This piece carries high-purity gas through a panel 2 to 10 mm thick, in a hole of 14.5 to 15.1 mm. Each end is a male face seal. Measured from its sealing crest:
- crest on a 7.85 mm circle, against a flat gasket 11.9 x 5.6 x 0.7 mm
- 11.4 mm h9 head to 3.2 mm, for a gasket retainer
- 12.2 mm pilot to 4.8 mm, then 9/16-18 UNF-2A
- the line's nut covers 12.9 mm; its last 1/8 turn sinks this crest and the opposing one into the gasket

A 6.35 mm thick lock nut on the same thread passes over one end and clamps the panel against this piece, which a 3/4 inch spanner holds. Bore: 4.6 mm, Ra 0.25 µm. Pressure: 600 bar cold, 450 bar at 450 °C. Length: 65 mm at most. We need 20,000 a year. The shop can't burnish.

The panel side must hold 10 mm of panel, the 6.35 mm lock nut and 12.9 mm of line nut: 29.25 mm. I make it 33.0. The other end is 15.7 mm and the hexagon between them 7.9, so the length is 56.6 mm.

At 600 bar the flared mouth, 6.35 mm inside and 10.6 outside, sees about 162 MPa. Annealed 316 yields near 205, too close, so I use strain-hardened 316 at 450 MPa. Drawn 19.05 mm hexagon bar supplies the spanner flats, and the rest is turned.

Each bead stands 0.4 mm proud with a 0.9 mm radius. It sinks 0.088 mm, which leaves the surrounding ring clear of the gasket. One form stone finishes ring, bead and mouth together, so no tool line crosses the crest. The bore is honed, then electropolished.

Behind each thread a relief 12.2 mm across and 3.0 long lets the tool run out below the root. A 0.4 mm radius blends it into the hexagon.

CAD program (CadQuery, mm):

```python
"""Body."""

from math import cos, radians, sqrt, tan
import cadquery as cq

THREAD_D = 14.29
HEX_AF = 19.05
HEX_CORNER_R = HEX_AF / 2 / cos(radians(30))
BORE_D = 4.6
MOUTH_DEPTH = 1.2
BEAD_D = 7.85  # lands on the standard gasket, 11.9 x 5.6
BEAD_HEIGHT = 0.4
BEAD_R = 0.9
BEAD_WIDTH = 2 * sqrt(BEAD_R**2 - (BEAD_R - BEAD_HEIGHT) ** 2)
HEAD_D = 11.4  # the nose's tip has the size of the standard gland's head, and takes the same gasket retainer
HEAD_LENGTH = 3.2
NOSE_D = 12.2  # the standard's pilot in the female nut
NOSE_LENGTH = 4.8
NOSE_START = HEAD_LENGTH + (NOSE_D - HEAD_D) / 2  # after a 45 degree step
THREAD_START = NOSE_LENGTH + (THREAD_D - NOSE_D) / 2  # after a 45 degree lead-in
BLEND_R = 0.4  # at each head's rim and at the hexagon's faces
LENGTH = 56.6
SHORT_END = 15.7
LONG_END = 33.0
SHOULDER = LENGTH - LONG_END  # bears on the panel
RELIEF_D = 12.2
RELIEF_LENGTH = 3.0
THREAD_END = RELIEF_LENGTH + (THREAD_D - RELIEF_D) / 2  # from the hexagon, after a 45 degree run-out
BODY_CHAMFER_ANGLE = 20


def corner_drop(angle):
    """How far a chamfer that starts at the flats sets the hexagon's corners back."""
    return (HEX_CORNER_R - HEX_AF / 2) * tan(radians(angle))


def hexagon(thick, angle):
    """A length of hexagon bar from z = 0, its corners chamfered at both faces."""
    drop = corner_drop(angle)
    corners = (
        cq.Workplane("XZ")
        .polyline([(HEX_AF / 2, 0), (HEX_CORNER_R, 0), (HEX_CORNER_R, drop)]).close()
        .polyline([(HEX_AF / 2, thick), (HEX_CORNER_R, thick - drop), (HEX_CORNER_R, thick)]).close()
        .revolve(360, (0, 0, 0), (0, 1, 0))
    )
    return cq.Workplane("XY").polygon(6, 2 * HEX_CORNER_R).extrude(thick).cut(corners)


def male_end(length):
    """A face seal 1/4 male end: the bead's crest at z = 0, the hexagon's face at z = length."""
    bead_in = ((BEAD_D - BEAD_WIDTH) / 2, BEAD_HEIGHT)
    bead_out = ((BEAD_D + BEAD_WIDTH) / 2, BEAD_HEIGHT)
    return (
        cq.Workplane("XZ")
        # Sealing bead
        .moveTo(*bead_in)
        .threePointArc((BEAD_D / 2, 0), bead_out)
        # Flat ring and head
        .lineTo(HEAD_D / 2 - BLEND_R, BEAD_HEIGHT)
        .tangentArcPoint((HEAD_D / 2, BEAD_HEIGHT + BLEND_R), relative=False)
        .lineTo(HEAD_D / 2, HEAD_LENGTH)
        # Nose, thread, relief, bore and flared mouth
        .lineTo(NOSE_D / 2, NOSE_START)
        .lineTo(NOSE_D / 2, NOSE_LENGTH)
        .lineTo(THREAD_D / 2, THREAD_START)
        .lineTo(THREAD_D / 2, length - THREAD_END)
        .lineTo(RELIEF_D / 2, length - RELIEF_LENGTH)
        .lineTo(RELIEF_D / 2, length)
        .lineTo(BORE_D / 2, length)
        .lineTo(BORE_D / 2, MOUTH_DEPTH)
        .close()
        .revolve(360, (0, 0, 0), (0, 1, 0))
    )


# Wrench hexagon
body = hexagon(SHOULDER - SHORT_END, BODY_CHAMFER_ANGLE).translate((0, 0, SHORT_END))
# Short end
body = body.union(male_end(SHORT_END))
# Long end; its bead and mouth repeat the short end's
body = body.union(
    male_end(LONG_END).rotate((0, 0, 0), (1, 0, 0), 180).translate((0, 0, LENGTH))
)
# The bore runs straight through the hexagon
body = body.cut(cq.Workplane("XY").circle(BORE_D / 2).extrude(LENGTH))
# Blends where the reliefs meet the hexagon
body = (
    body.edges("%CIRCLE")
    .filter(lambda edge: SHORT_END - BLEND_R < edge.Center().z < SHOULDER + BLEND_R)
    .filter(lambda edge: abs(edge.radius() - RELIEF_D / 2) < 0.01)
    .fillet(BLEND_R)
)

result = body
```
